Please design the main housing of a door lock actuator, into which the works are laid. Datum: x = 0 on the plunger's axis, y = 0 at the front wall, z = 0 on the bracket; the works' axis is at z = 16.

- The ABS lid meets it at z = 6.5, or 4.5 at the rear.
- Countersunk M4 screws, 0.8 N m, at (20, 6) and (-25.5, 66); heads on top, below z = 35.
- Motor: 24.2 high, 18.3 wide, at x = -12.25, y = 65.5 to 96.3.
- Half seats, 2 mm long, from (0, 43.5), round 8; (-12.25, 43.5), round 4.6; (0, 63.4), oblong 4.8 x 6; (-12.25, 63.4), round 8.
- A bellows grips a 21 mm neck with a 23 mm bead.
- The plunger's stem, 9.6 wide and 9 high, passes out through the neck; the housing guides it over its stroke of 20 mm.
- Buffers strike at y = 2.5 and 43.5 with 220 N.
- A detent leaf, 4.8 x 23.7 x 6, stands from x = 12.4, y = 10.3; its nose reaches in to x = 10.
- Connector, 17 x 15, centred at x = 0, z = 16.5, leaves at y = 105.5 and seals by a 1.5 mm O-ring.

It must be splash-proof. Yearly need: 100,000.

A deep box with a low seam suits hand assembly: upside down, its side walls stand at least 9.5 mm above the works' axis, so nothing rolls out. I mould it in ABS, which welds to the lid, with 2 mm walls, 1.5 mm on top at the rear, and 1 degree of draft outside.

The connector's bore must not be split, or the seam would cross the O-ring. A slide forms it through the rear wall, thickened there to 3.5 mm. The gland is 1.15 mm high, which squeezes the ring by 23%, and a 20 degree lead-in opens the mouth.

Ribs carry the upper half seats, the buffer stops and a pocket for the leaf. A window in the side rib lets the leaf's nose through.

The screws run in closed 9.6 mm tubes. At 0.8 N m an M4 clamps with about 1,000 N, or some 22 MPa at the thinnest section, so they mustn't be tighter. The top also has two blind pockets and a shallow round mark.

The part in FreeCAD (millimetres):

```python
"""Deep shell. The box that the works are laid in, upside down: pockets, notches, marks and bosses outside, the upper seats inside."""

import FreeCAD as App
import Part
from FreeCAD import Vector
from math import cos, radians, tan

WALL, DRAFT, FINE_DRAFT, GAP, PLAY = 2, 1, 0.5, 0.1, 0.2
SLIDE_PLAY = 0.15
BOTTOM, TOP, REAR_TOP = 1.5, 30.5, 30
AXIS_Z = (BOTTOM + TOP) / 2
LEFT, RIGHT, FRONT_LEFT, REAR_LEFT, REAR_RIGHT = -33.5, 26, -25.5, -29.5, 22
SLANT_Y, LEFT_TAPER_Y, RIGHT_TAPER_Y, STEP_Y, LENGTH = 21.5, 68.5, 74, 82.5, 105.5
MIDDLE = (LEFT + RIGHT) / 2
CORNER_R = 3.5
EDGE_R = 2.5
REAR_R = 5.5
REAR_INSET = 0.2
SEAM_Z, REAR_SEAM_Z = 6.5, 4.5
LIP_H = 1.5
LIP_INSET = 1.2
TONGUE_ANGLE = 4
BAND_Y, BAND_T = 17.5, 0.15  # low band round the front, up to the axis
BOSSES = [(20, 6), (-25.5, 66)]
BOSS_D = 12.6
BOSS_H = 0.8
HOLE_D = 4.5
SINK_D = 7.5
TUBE_D, TIE_T = 9.6, 3  # closed tubes round the mounting holes; a web joins the far one to the wall
L_POCKET = [(-19.2, 31.2, -6.7, 36.2), (-19.2, 31.2, -16.6, 39.4)]  # opposite corners of each arm
T_POCKET = [(3.2, 14.3, 13.2, 15.8), (10.3, 11.3, 13.2, 20)]
POCKET_BEVEL = 0.4
POCKET_DEPTH = 6  # both pockets are blind
NOTCHES, NOTCH_DEPTH = [(-27, 17.5, 3), (-30.5, 35, 2)], 4  # x of the inner end, y, width
MARK_Y, MARK_D, MARK_DEPTH = 52.5, 21.5, 0.3
SPOT_YS, SPOT_W, SPOT_DEPTH = [30, 62.5], 1.8, 0.15  # oval spots in the near wall of each shell
DEEP_SPOT = (11.5, 3.2)
DIMPLE_Y, DIMPLE_PITCH, DIMPLE_D, DIMPLE_DEPTH = 94.5, 21, 3.2, 0.6
NECK_R, NECK_L, BEAD_H, BEAD_L, NECK_LEAN = 10.5, 8, 1, 3, 0.4  # carries the bellows
RIB_T, BEARING_T, BUTTRESS_X, CRADLE_Y, INNER_R, FRONT_STOP_Y = 1.3, 2, 1.7, 85, 0.8, 2.5
STROKE = 20
STEM_W = 9.6
STEM_H = 9
WING_T = 3.8
BUFFER_L = 21
BUFFER_T = 5
BULGE = 1.3
LEAF_T = 0.4
LEAF_W = 6
LEAF_L = 18
LEAF_TIP = 5.5
LEAF_SPAN = 4.4
LEAF_LIFT = 0.9
MODULE = 0.7
PINION_Z = 8
GEAR_Z = 27
MOTOR_X, MOTOR_Y = -MODULE * (PINION_Z + GEAR_Z) / 2, 65.5
CAN_D = 24.2
CAN_FLATS = 18.3
CAN_L = 24.8
CAP_L = 6
MOTOR_BOSS_D = 8
FRONT_BUSH_D = 8
SHAFT_BUSH_D = 4.6
REAR_BUSH_W = 4.8
REAR_BUSH_H = 6
SOCKET_X, SOCKET_Z, SOCKET_END, SOCKET_W, SOCKET_H, SOCKET_R = 0, 16.5, 114, 17, 15, 3
SOCKET_L = 15
FLANGE_RIM = 2
FLANGE_T = 1.3
GLAND_H = 1.15
GLAND_W = 2.2
PAD_T = 3.5
LEAD_IN_L, LEAD_IN_ANGLE, LEAD_IN_R = 1, 20, 0.2  # for the O-ring, on the socket and in the bore's mouth, to ISO 3601-2
FORK_T = 1.5
SINK_Z = TOP + BOSS_H - (SINK_D - HOLE_D) / 2
REAR_STOP_Y, WING_Y = FRONT_STOP_Y + STROKE + BUFFER_L, FRONT_STOP_Y + STROKE + BUFFER_L / 2
SIDE_RIB_X = STEM_W / 2 + BUFFER_T + BULGE + RIB_T / 2
NOSE_Y = WING_Y + WING_T / 2 - STROKE + LEAF_LIFT
LEAF_X = SIDE_RIB_X + (RIB_T + LEAF_T) / 2
MOTOR_RIB_Y = MOTOR_Y - GAP - BEARING_T
CAP_Y = MOTOR_Y + CAN_L + CAP_L
SEATS = [(0, REAR_STOP_Y, FRONT_BUSH_D, FRONT_BUSH_D), (MOTOR_X, REAR_STOP_Y, SHAFT_BUSH_D, SHAFT_BUSH_D),
         (0, MOTOR_RIB_Y, REAR_BUSH_W, REAR_BUSH_H), (MOTOR_X, MOTOR_RIB_Y, MOTOR_BOSS_D, MOTOR_BOSS_D)]  # x, y, width, height
SOCKET_Y, FORK_Y = SOCKET_END - SOCKET_L, LENGTH - PAD_T - FORK_T / 2
FLANGE_Z = SOCKET_Y - LENGTH  # along the socket, from its inner end
SPIGOT_L = FORK_Y - SOCKET_Y + FORK_T / 2 + SLIDE_PLAY  # the socket's inner end, with its groove for a fork on the lid
LEAD_IN_Z = -SPIGOT_L - LEAD_IN_L


def across(shape, x, y, z=AXIS_Z):
    """A shape laid on a shaft's axis, with its z toward the front, along -y."""
    shape.Placement = App.Placement(Vector(x, y, z), App.Rotation(Vector(1, 0, 0), 90))
    return shape


def polygon(points):
    """A face from its corners."""
    return Part.Face(Part.makePolygon(points + points[:1]))


def prism(points, length):
    """A polygon of (x, y) extruded along z."""
    return polygon([Vector(x, y, 0) for x, y in points]).extrude(Vector(0, 0, length))


def slot(width, height, length):
    """An upright slot extruded along z; a disc if it is as wide as high."""
    r, rise = width / 2, (height - width) / 2
    if height <= width:
        return Part.makeCylinder(r, length)
    a, b, c, d = Vector(r, -rise, 0), Vector(r, rise, 0), Vector(-r, rise, 0), Vector(-r, -rise, 0)
    sides = [Part.LineSegment(a, b), Part.Arc(b, Vector(0, rise + r, 0), c),
             Part.LineSegment(c, d), Part.Arc(d, Vector(0, -rise - r, 0), a)]
    return Part.Face(Part.Wire([side.toShape() for side in sides])).extrude(Vector(0, 0, length))


def turns(outline):
    """Each corner of an outline with its radius and the directions of the sides before and after it."""
    for i, (corner, r) in enumerate(outline):
        following = outline[(i + 1) % len(outline)][0]
        yield corner, r, (corner - outline[i - 1][0]).normalize(), (following - corner).normalize()


def offset(outline, grow):
    """An outline, given as counterclockwise (corner, radius), grown on all sides."""
    return [(corner + (before - after) * (grow / before.cross(after).z), r + grow if r else 0)
            for corner, r, before, after in turns(outline)]


def outline_wire(outline, z):
    """An outline drawn at a height, with its round corners."""
    lift = Vector(0, 0, z)
    arcs = []
    for corner, r, before, after in turns(outline):
        half = before.getAngle(after) / 2
        inward = (after - before).normalize()
        arcs.append((corner - before * (r * tan(half)) + lift,
                     corner + inward * (r / cos(half) - r) + lift,
                     corner + after * (r * tan(half)) + lift))
    edges = []
    for i, (start, middle, end) in enumerate(arcs):
        edges.append(Part.LineSegment(arcs[i - 1][2], start).toShape())
        if outline[i][1]:
            edges.append(Part.Arc(start, middle, end).toShape())
    return Part.Wire(edges)


def drafted(outline, start, end, angle=DRAFT):
    """An outline extruded from one height to another, narrowing on its way."""
    inset = abs(end - start) * tan(radians(angle))
    return Part.makeLoft([outline_wire(outline, start), outline_wire(offset(outline, -inset), end)], True, True)


def drafted_disc(d, at, start, end, angle=DRAFT):
    """A disc extruded from one height to another, narrowing on its way."""
    height = abs(end - start)
    center = Vector(at[0], at[1], start)
    cone = Part.makeCone(d / 2, d / 2 - height * tan(radians(angle)), height, center, Vector(0, 0, end - start))
    return cone.rotated(center, Vector(0, 0, 1), 180)  # its seam edge ends up buried in the walls


def turned(points, angle=360):
    """A profile of (radius, distance forward of the front wall), revolved round the plunger's axis; half a turn gives the upper half."""
    profile = polygon([Vector(r, -z, AXIS_Z) for r, z in points])
    return profile.revolve(Vector(0, 0, AXIS_Z), Vector(0, -1, 0), angle)


def rectangle(width, length, at, r=0):
    x, y, w, h = at[0], at[1], width / 2, length / 2
    return [(Vector(x - w, y - h, 0), r), (Vector(x + w, y - h, 0), r), (Vector(x + w, y + h, 0), r), (Vector(x - w, y + h, 0), r)]


def span(x0, y0, x1, y1, grow=0):
    """A rectangle between two corners."""
    return rectangle(abs(x1 - x0) + 2 * grow, abs(y1 - y0) + 2 * grow, ((x0 + x1) / 2, (y0 + y1) / 2))


def waisted(width, height, angle=DRAFT):
    """Corners of a rectangle with draft both ways from its middle."""
    w, h = width / 2, height / 2
    edge = w - h * tan(radians(angle))
    return [(w, 0), (edge, h), (-edge, h), (-w, 0), (-edge, -h), (edge, -h)]


def socket_outline(grow=0):
    return rectangle(SOCKET_W + 2 * grow, SOCKET_H + 2 * grow, (0, 0), SOCKET_R + grow)


def plan(grow=0, over=0):
    """The housing's outline at the seam, up to the step or with its tapered sides run on over it; the near boss fills its corner."""
    x, y = BOSSES[0]
    right = REAR_RIGHT - over * (RIGHT - REAR_RIGHT) / (STEP_Y - RIGHT_TAPER_Y)
    left = REAR_LEFT + over * (REAR_LEFT - LEFT) / (STEP_Y - LEFT_TAPER_Y)
    points = [(FRONT_LEFT, 0), (x, 0), (RIGHT, y), (RIGHT, RIGHT_TAPER_Y), (right, STEP_Y + over),
              (left, STEP_Y + over), (LEFT, LEFT_TAPER_Y), (LEFT, SLANT_Y)]
    outline = []
    for px, py in points:
        is_round = py < STEP_Y - 2 * WALL and (px < 0 or py > SLANT_Y)
        outline.append((Vector(px, py, 0), CORNER_R if is_round else 0))
    return offset(outline, grow)


def front_block(inset, top, r):
    """The housing's front part, rounded along its top but for the step."""
    block = drafted(plan(-inset), REAR_SEAM_Z, top)
    edges = [e for e in block.Edges if e.BoundBox.ZMin > top - GAP and e.CenterOfMass.y < STEP_Y - 1.5 * WALL]
    return block.makeFillet(r, edges)


def rear_block(inset, top):
    """The housing's rear part, with its round shoulders."""
    width, end = REAR_RIGHT - REAR_LEFT - 2 * (inset + REAR_INSET), LENGTH - inset
    block = drafted(rectangle(width, end - LEFT_TAPER_Y, (MIDDLE, (LEFT_TAPER_Y + end) / 2)), REAR_SEAM_Z, top)
    edges = [e for e in block.Edges if e.BoundBox.ZMin > top - GAP and e.BoundBox.XLength < GAP]
    return block.makeFillet(REAR_R - inset, edges)


def below_seam(lift=0):
    """All that lies under the seam, which drops toward the rear."""
    points = [(-LENGTH, -TOP), (2 * LENGTH, -TOP), (2 * LENGTH, REAR_SEAM_Z), (STEP_Y - WALL, REAR_SEAM_Z),
              (RIGHT_TAPER_Y + WALL, SEAM_Z), (-LENGTH, SEAM_Z)]
    return polygon([Vector(-LENGTH, y, z + lift) for y, z in points]).extrude(Vector(2 * LENGTH, 0, 0))


def tongue():
    """Where the shallow shell's wall rises to the axis, under the neck."""
    tip = SIDE_RIB_X + RIB_T / 2 + PLAY
    foot = tip + AXIS_Z * tan(radians(TONGUE_ANGLE))
    outline = [(-foot, -AXIS_Z), (foot, -AXIS_Z), (tip, 0), (-tip, 0)]
    return across(prism(outline, 3 * WALL), 0, 1.5 * WALL)


def lower_side(play=0):
    """The shallow shell's side of the joint: under the seam, with the lip and the tongue; with play, the room for it."""
    grow = play - LIP_INSET
    lip = (
        drafted(plan(grow, over=WALL), 0, AXIS_Z, FINE_DRAFT)
        .fuse(drafted(span(REAR_LEFT, LEFT_TAPER_Y, REAR_RIGHT, LENGTH, grow), 0, AXIS_Z, FINE_DRAFT))
        .fuse(drafted_disc(BOSS_D + 2 * grow, BOSSES[0], 0, AXIS_Z, FINE_DRAFT))
        .common(below_seam(LIP_H))
    )
    return lip.fuse(below_seam()).fuse(tongue())


def neck():
    """The upper half of the beaded spout that carries the bellows."""
    root, bead = NECK_L - BEAD_L, NECK_R + BEAD_H
    return turned([(0, -WALL / 2), (NECK_R, -WALL / 2), (NECK_R, root), (bead, root + NECK_LEAN), (bead, root + BEAD_L / 2),
                   (NECK_R - NECK_LEAN, NECK_L - NECK_LEAN), (0, NECK_L)], 180)


def openings():
    """The neck's hollow and the plunger's guide."""
    bore, start, end = NECK_R - WALL, WALL - FRONT_STOP_Y, NECK_L - WALL
    hollow = turned([(0, start), (bore, start + NECK_LEAN), (bore, end - NECK_LEAN), (0, end)])
    guide = waisted(STEM_W + 2 * SLIDE_PLAY, STEM_H + 2 * SLIDE_PLAY)
    return hollow.fuse(across(prism(guide, NECK_L + 3 * WALL), 0, 2 * WALL))


def at_socket(shape):
    return across(shape, SOCKET_X, SOCKET_Y, SOCKET_Z)


def socket_bore():
    """Through the rear wall: room for the flange, the lead-in, the O-ring's gland, and the socket's tapered seat."""
    slope = tan(radians(LEAD_IN_ANGLE))
    steps = [(FLANGE_RIM, -FLANGE_T, FINE_DRAFT), (GLAND_H + slope * LEAD_IN_L, GLAND_W, LEAD_IN_ANGLE),
             (GLAND_H, GLAND_W, FINE_DRAFT), (GAP + slope * (LEAD_IN_Z - FLANGE_Z), PAD_T + GAP, LEAD_IN_ANGLE)]
    parts = [drafted(socket_outline(grow), FLANGE_Z, FLANGE_Z + depth, angle) for grow, depth, angle in steps]
    bore = parts[0]
    for part in parts[1:]:
        bore = bore.fuse(part).removeSplitter()
    lead_in = [f for f in bore.Faces if FLANGE_Z + GAP < f.CenterOfMass.z < FLANGE_Z + LEAD_IN_L]
    bore = bore.makeFillet(LEAD_IN_R, [e for f in lead_in for e in f.Edges if e.BoundBox.ZLength < GAP])
    return at_socket(bore)


def screw_tubes():
    """The tubes round the mounting holes; the far one has a flat toward the motor."""
    near, far = [drafted_disc(TUBE_D, at, TOP, 0, FINE_DRAFT) for at in BOSSES]
    x, y = BOSSES[1]
    flat = span(x - TUBE_D, y - TUBE_D, MOTOR_X - CAN_FLATS / 2 - GAP, y + TUBE_D)
    return near, far.common(drafted(flat, TOP, 0, FINE_DRAFT))


def spots(z, height, wall):
    """The oval spots in the near wall, which stands at x = wall there."""
    ovals = []
    for y in SPOT_YS:
        center = Vector(wall - SPOT_DEPTH, y, z)
        oval = Part.Ellipse(center + Vector(0, 0, height / 2), center + Vector(0, SPOT_W / 2, 0), center)
        ovals.append(Part.Face(Part.Wire(oval.toShape())).extrude(Vector(WALL, 0, 0)))
    return ovals


def frame(floor):
    """Ribs that rise from the shell's floor to just short of the axis, with their halves of the seats."""
    half, side, left, rail = RIB_T / 2, SIDE_RIB_X, MOTOR_X - MOTOR_BOSS_D / 2 - RIB_T - 1, STEM_W / 2 - RIB_T
    stop, bearing, motor, cap = FRONT_STOP_Y - half, REAR_STOP_Y + half, MOTOR_RIB_Y + half, CAP_Y + GAP + half
    tip, bow, back = NOSE_Y - LEAF_TIP - GAP - half, NOSE_Y + LEAF_L + LEAF_T / 2 + GAP + half, LEAF_X + LEAF_SPAN + LEAF_T / 2 + half
    lines = [(-side, stop, side, stop), (-side, stop, -side, bearing), (side, stop, side, motor),
             *[(left, y, side, y + BEARING_T - RIB_T) for y in (bearing, motor)],  # these two hold the bearings
             (BUTTRESS_X, motor, BUTTRESS_X, (motor + CRADLE_Y) / 2), (-BUTTRESS_X, motor, -BUTTRESS_X, CRADLE_Y),  # behind the rear bush
             (2 * MOTOR_X, CRADLE_Y, -BUTTRESS_X, CRADLE_Y), (2 * MOTOR_X, CRADLE_Y, 2 * MOTOR_X, cap), (2 * MOTOR_X, cap, left, cap),  # round the motor
             (side, tip, back, tip), (side, bow, back, bow), (back, tip, back, bow)]  # pocket for the leaf
    rails = [(x, stop, x, bearing) for x in (-rail, 0, rail)]  # the plunger slides on them
    ledge = [(side, (tip + bow) / 2 + WALL, back, (tip + bow) / 2 + WALL)]  # the detent's leaf lies on it
    root = RIB_T + 2 * (floor - AXIS_Z) * tan(radians(FINE_DRAFT))

    parts = []
    for group, short in (lines, GAP), (rails, STEM_H / 2 + SLIDE_PLAY), (ledge, GAP + LEAF_W):
        for line in group:
            parts.append(drafted(span(*line, root / 2), floor, AXIS_Z + short, FINE_DRAFT))
    ribs = parts[0].multiFuse(parts[1:]).removeSplitter()

    # the leaf's nose and ramp reach through the side rib
    start, end = NOSE_Y - LEAF_TIP + WALL, NOSE_Y + LEAF_L
    ribs = ribs.cut(drafted(rectangle(WALL, end - start, (side, (start + end) / 2)), AXIS_Z, AXIS_Z + LEAF_W + GAP, FINE_DRAFT))

    for x, y, width, height in SEATS:
        ribs = ribs.cut(across(slot(width, height, 2 * BEARING_T), x, y + 1.5 * BEARING_T))

    can = across(Part.makeCylinder(CAN_D / 2, 2 * RIB_T), MOTOR_X, CRADLE_Y + RIB_T)
    flats = across(prism(waisted(CAN_FLATS + SLIDE_PLAY, CAN_D + 1, FINE_DRAFT), 2 * RIB_T), MOTOR_X, CRADLE_Y + RIB_T)
    return ribs.cut(can.common(flats))


notches = [(x - 2 * NOTCH_DEPTH, y - w / 2, x, y + w / 2) for x, y, w in NOTCHES]
sunk = [(arm, POCKET_DEPTH) for arm in L_POCKET + T_POCKET] + [(notch, NOTCH_DEPTH) for notch in notches]
front = rectangle(LENGTH, 2 * BAND_Y, (0, 0))
far_x, far_y = BOSSES[1]

room = front_block(WALL, TOP - WALL, INNER_R).fuse(rear_block(WALL, TOP - WALL)).removeSplitter()
room = room.cut(frame(TOP - WALL))
for tube in screw_tubes():
    room = room.cut(tube)
room = room.cut(drafted(rectangle(2 * (far_x - LEFT), TIE_T, (LEFT, far_y)), TOP, 0, FINE_DRAFT))
pad = rectangle(SOCKET_W + 3 * WALL, 2 * PAD_T, (SOCKET_X, LENGTH))  # the rear wall is thicker round the socket
room = room.cut(drafted(pad, TOP, SEAM_Z, FINE_DRAFT))
for corners, depth in sunk:  # walls round the pockets and notches
    room = room.cut(drafted(span(*corners, RIB_T), TOP, TOP - depth - WALL, FINE_DRAFT))

shell = front_block(0, TOP, EDGE_R).fuse(rear_block(0, REAR_TOP))
for at in BOSSES:
    shell = shell.fuse(drafted_disc(BOSS_D, at, SEAM_Z, TOP + BOSS_H))
shell = (
    shell
    .fuse(drafted(plan(BAND_T), SEAM_Z, AXIS_Z).common(drafted(front, SEAM_Z, AXIS_Z)))
    .fuse(drafted_disc(BOSS_D + 2 * BAND_T, BOSSES[0], SEAM_Z, AXIS_Z))
    .cut(room)
    .cut(lower_side(GAP))
    .fuse(neck())
    .fuse(at_socket(drafted(socket_outline(FLANGE_RIM + PLAY), FLANGE_Z + 1, FLANGE_Z)))  # a flat for the socket's flange
    .cut(openings())
    .cut(socket_bore())
)
for spot in spots(*DEEP_SPOT, RIGHT - GAP):
    shell = shell.cut(spot)
for corners, depth in sunk:
    shell = shell.cut(drafted(span(*corners), TOP, TOP - depth))
for arm in L_POCKET + T_POCKET:
    shell = shell.cut(drafted(span(*arm, POCKET_BEVEL), TOP, TOP - 1.5 * POCKET_BEVEL, 45))
shell = shell.cut(drafted_disc(MARK_D, (MIDDLE, MARK_Y), TOP, TOP - MARK_DEPTH, 45))
for x in (MIDDLE - DIMPLE_PITCH / 2, MIDDLE + DIMPLE_PITCH / 2):
    dimple = Part.makeCone(DIMPLE_D / 4, DIMPLE_D / 2, DIMPLE_DEPTH, Vector(x, DIMPLE_Y, REAR_TOP - DIMPLE_DEPTH))
    shell = shell.cut(dimple)
for at in BOSSES:  # countersunk holes
    for z, angle in (TOP + WALL, -45), (0, -FINE_DRAFT):
        shell = shell.cut(drafted_disc(HOLE_D, at, SINK_Z, z, angle))

result = shell.removeSplitter()
Part.show(result)
```
